- Seals a gearbox's top cover against splash oil at 100 °C, without pressure. 1,500 a year.
- Zero is on the joint face; all in mm.
- Cover flange corners: (-92, 65), (-92, -62), (-76, -87), (120, -87), (120, 65), rounded 10.
- M8 screws at (-85, -59), (109, -77), (109, 55), (-82, 55), under 18 mm bosses.
- 6 mm dowels at (108, 0) and (-45, 57.5).
- Case opening: x -78 to 104, y -72 to 50, corners 12. The case keeps solid metal for 14 mm round the first screw and the first dowel.
- Oil is poured in at (5, -81) through a 12 mm wide bay, which widens to 32 mm at y -68. The cover's boss there is 24 mm across.
- The clamped joint should be 1 mm thick.

Splash oil without pressure needs a soft sheet that evens out two milled faces, so this is cork, 1.2 mm thick, squeezed to 1 mm. One steel-rule die cuts the outline, window and holes together.

The window follows the case opening except in two places. At the first screw a straight edge would leave 2.5 mm beside the 9 mm hole, and at the first dowel under 1 mm. Lands of 13 mm radius give 8.5 and 9.75 mm instead.

The filling bay reaches y -87, which is the flange's own edge, so the seal would be open there. An ear of 12 mm radius carries 6 mm of cork round it.

Dowel holes are 6.5 mm, so the dowels locate the cover and not the gasket. The narrowest web is 4.25 mm, beside the second dowel, which is wide enough to cut and handle.

CAD program (FreeCAD, mm):

```python
"""Gasket. Its window is the gearbox's opening."""

import FreeCAD as App
import Part
from FreeCAD import Vector

GASKET_T = 1.2
GASKET_DOWEL = 6.5
GASKET_LAND = 13
FLANGE = [(-92, 65), (-92, -62), (-76, -87), (120, -87), (120, 65)]
SCREWS = [(-85, -59, 16), (109, -77, 11), (109, 55, 11), (-82, 55, 11)]  # x, y, height of the boss
SCREW_BOSS_D = 18
SCREW_HOLE = 9
FILLER = (5, -81)
FILLER_D = 23
FILLER_THREAD = 12
ROOM = (-78, 104, -72, 50, 12)
BAY_END = -68
BAY_MOUTH = 32
DOWELS = [(108, 0), (-45, 57.5)]


def plate(points):
    corners = [Vector(x, y, 0) for x, y in points]
    outline = Part.makePolygon(corners + corners[:1])
    return Part.Face(outline).extrude(Vector(0, 0, GASKET_T))


def round_corners(solid, r):
    upright = [e for e in solid.Edges if e.BoundBox.ZLength > GASKET_T / 2]
    return solid.makeFillet(r, upright)


def span(x0, x1, y0, y1, r):
    """A rectangle between two x and two y, with round corners."""
    return round_corners(Part.makeBox(x1 - x0, y1 - y0, GASKET_T, Vector(x0, y0, 0)), r)


def flange_plan():
    return round_corners(plate(FLANGE), 10)


def discs(points, d):
    return [Part.makeCylinder(d / 2, GASKET_T, Vector(x, y, 0)) for x, y in points]


x, y = FILLER
bay_mouth = plate([
    (x - FILLER_THREAD / 2, y),
    (x + FILLER_THREAD / 2, y),
    (x + BAY_MOUTH / 2, BAY_END),
    (x - BAY_MOUTH / 2, BAY_END),
])
opening = (
    span(*ROOM)
    .multiFuse([bay_mouth] + discs([FILLER], FILLER_THREAD))
    .cut(discs([SCREWS[0][:2], DOWELS[0]], 2 * GASKET_LAND))
)

screw_points = [(x, y) for x, y, _ in SCREWS]
gasket = (
    flange_plan()
    .multiFuse(discs([FILLER], FILLER_D + 1))
    .cut(opening)
    .multiFuse(discs(screw_points, SCREW_BOSS_D))
    .cut(discs(screw_points, SCREW_HOLE))
    .cut(discs(DOWELS, GASKET_DOWEL))
    .removeSplitter()
)

result = gasket
Part.show(result)
```
